A drone picks up its sonar pod by a ball-ended knob on top of the pod's stalk; design the knob. With the ball's centre as datum, five fingers hold it from below. Their rounded tips have a 3 mm radius, centred 13 mm from the axis and 21.35 mm down. On the way in the ball passes a 48 mm throat, which has to bring it within 2 mm of the axis. The stalk's flat top, 22 mm across, is 46.35 mm below the datum, and an M8 screw stands 17 mm out of it. The load is 9 kg, the fingers rub over the ball at every catch, and it lives in sea water. Five a year.

Two neighbours fix the ball's size, and they agree. The throat less 2 mm a side gives 44 mm. The finger tips' centres are 25 mm from the ball's centre, which less their 3 mm radius is 22 mm.

Below it the neck has to clear the fingers. Their tips come within 10 mm of the axis, so a 16 mm neck leaves them 2 mm. It runs down to the stalk and has an M8 thread 20 mm deep, which takes the whole screw. The core hole ends inside the neck, short of the ball, so the ball stays solid. Round the thread 151 mm² of material remains, and 88 N there is only 0.6 MPa.

I turn it from acetal. That slides well on the fingers, takes up little water and does not corrode. The neck, thread and lower half are turned first, then the neck is held in a collet to finish the top.

The part in FreeCAD (millimetres):

```python
"""Capture ball."""

import math
import FreeCAD as App
import Part
from FreeCAD import Vector

PITCH = {3: 0.5, 4: 0.7, 5: 0.8, 6: 1.0, 8: 1.25}  # ISO metric coarse
ARM_R = 36
ARM_Z = 303
ARM_L = 57
FINGER_L = 23
FINGER_HUB = 4
FINGER_NOSE = 3
STALK_TOP = 222
BALL_D, BALL_NECK, BALL_THREAD = 44, 16, 20
BALL_Z = ARM_Z - ARM_L + FINGER_HUB - FINGER_NOSE + math.sqrt((BALL_D / 2 + FINGER_NOSE) ** 2 - (ARM_R - FINGER_L) ** 2)


def barrel(d, start, end):
    """A round boss or bore from one point to another."""
    way = end - start
    return Part.makeCylinder(d / 2, way.Length, start, way)


def tapped(shape, size, mouth, way, depth):
    """A blind thread with its core hole three pitches deeper."""
    shape = shape.cut(barrel(size, mouth, mouth + way * depth))
    return shape.cut(barrel(size - PITCH[size], mouth, mouth + way * (depth + 3 * PITCH[size])))


ball = Part.makeSphere(BALL_D / 2)
ball = ball.fuse(barrel(BALL_NECK, Vector(0, 0, 0), Vector(0, 0, STALK_TOP - BALL_Z))).removeSplitter()
ball = tapped(ball, 8, Vector(0, 0, STALK_TOP - BALL_Z), Vector(0, 0, 1), BALL_THREAD)

result = ball
Part.show(result)
```
